- A clamp arm and a hand lever move in two planes, side by side. This part is fixed to the arm and runs in the lever's slot, so that the lever moves the arm.
- Datum: the arm's face towards the lever.
- Arm: 2 mm stainless sheet with a 3 mm reamed hole. The joint is permanent and must not work loose.
- Lever: glass-filled nylon, from 6.8 to 14.8 mm above the datum. Its slot is 4.2 mm wide and open on both faces. The casting lies 2.6 mm beyond the lever.
- Motion: about 8 mm along the slot each time the clamp is opened or shut.
- Load: an estimated 35 N across the slot, still to be tested.
- Indoor use with paper dust.
- 3,000 a year.

The load acts about 10 mm from a thin arm, so the main question is how to keep the pin upright.

- **Shoulder:** 7 mm across and 6.5 mm long. It bridges the space to the lever and ends 0.3 mm short of it. Its broad foot carries the tilt: 35 × 10 = 350 N·mm over a 3.5 mm radius pulls the riveted neck with 100 N, or 14 MPa.
- **Running end:** 4 mm in the 4.2 mm slot and 7 mm long. It bears on 6.7 mm of the lever's thickness and stops 1.3 mm below the far face. Pressure on the nylon is 35 / (4 × 6.7) = 1.3 MPa.
- **Neck and tail:** 3 mm through the 2 mm arm, then spun over to a 4.2 mm rim, 0.5 mm high. This holds without a nut that could loosen.

C10C is soft enough to be spun without cracking. The pin is turned from bar and nickel plated, which keeps rust out of the slot. A 0.3 mm chamfer helps it into the lever.

CAD program (build123d, mm):

```python
"""Slot pin."""

from build123d import *

PLATE = 2
CLAMP_ARM_Z = -23.4
HANDLE_Z, HANDLE_T = -10.6, 8


def turned(start, *steps, hole=0, ends=(0.3, 0.3)):
    """A round piece along z from start: (diameter, length) steps, (diameter, length, far diameter) cones, and a chamfer at each end."""
    corners, z = [(hole / 2, start)], start
    for diameter, length, *far in steps:
        corners += [corner for corner in ((diameter / 2, z), ((far or [diameter])[0] / 2, z + length)) if corner not in corners]
        z += length
    with BuildPart() as piece:
        with BuildSketch(Plane.XZ) as section:
            Polygon(*corners, (hole / 2, z), align=None)
            for corner, size in zip((corners[1], corners[-1]), ends):
                if size:
                    chamfer(section.vertices().sort_by_distance(corner)[0], size)
        revolve(axis=Axis.Z)
    return piece.part


result = turned(-PLATE - 0.5, (4.2, 0.5), (3, PLATE), (7, HANDLE_Z - HANDLE_T / 2 - 0.3 - CLAMP_ARM_Z - PLATE), (4, 7), ends=(0, 0.3))
```
